When power fails, a sprung pin must catch a robot joint by its motor shaft. Design the disc that it catches.

The disc turns on a 28 mm shaft journal, between two friction linings, 56 mm outside and 40 mm inside. A spring clamps them with up to 260 N at a friction of 0.35, so the caught disc holds the shaft but slips under shock. The pin is 4 mm thick and moves radially: its tip rests at radius 36 and ends at radius 32.

The gear behind the shaft has a ratio of 101:1. At 1.3 m from the joint, this joint alone may let the arm sink by no more than 15 mm before it is caught. The shaft turns at up to 3,030 rpm, and the pin may strike while it still moves. 300 a year.

The allowed sink sets the number of teeth. 15 mm at 1.3 m is 0.66° at the joint, or 67° at the shaft. Five teeth are 72° apart and fail; six are 60° apart, which gives 13.5 mm.

The disc is 70 mm across, so the resting pin clears it by 1 mm. The gaps go down to radius 29.5: in their middle the pin's tip stops 2.5 mm above the floor, and the linings' edge at radius 28 stays on solid metal. The depth is needed beside a tooth, because the floor is flat with rounded corners. In gaps 1 mm shallower the pin's tip would meet the corner before its side met the tooth. That would push the pin back by about 0.5 mm, and at speed it could throw it out. At radius 29.5 the tip clears the corner by about 0.5 mm. The gaps are about 23 mm wide, to give the pin time to drop in, and the teeth are still about 11 mm wide at the root.

The clamp slips at 2 x 0.35 x 260 x 0.024 = 4.4 N m, so the pin presses a tooth with about 130 N while the disc slips. The first blow is harder, because the clamp does not soften the stop of the disc itself: its 40 g carry about 1.26 J at 3,030 rpm. Pin and teeth must still be tried at that speed. The repeated blows call for wear steel of 450 HB, 2 mm thick. Laser cutting suits the flat shape. The 28.2 mm bore lets the disc slip freely on the shaft.

The model, in CadQuery:

```python
"""Brake disc L. The shaft's axis is z, and the disc lies from z = 0 up.
Between linings (friction 0.35) that are clamped with 260 N it slips at 4.4 N m."""

import cadquery as cq

DISC_T, DISC_TEETH = 2, 6
shaft_d = 30
disc_r = 35

r = disc_r
notches = (
    cq.Workplane("XY")
    .polarArray(r + 1, 0, 360, DISC_TEETH)
    .rect(13, 0.65 * r)  # so deep that the pin's tip clears the corner beside a tooth
    .extrude(DISC_T)
    .edges("|Z")
    .fillet(1.5)
)
disc = (
    cq.Workplane("XY")
    .circle(r)
    .circle(shaft_d / 2 - 0.9)
    .extrude(DISC_T)
    .cut(notches)
)

result = disc
```
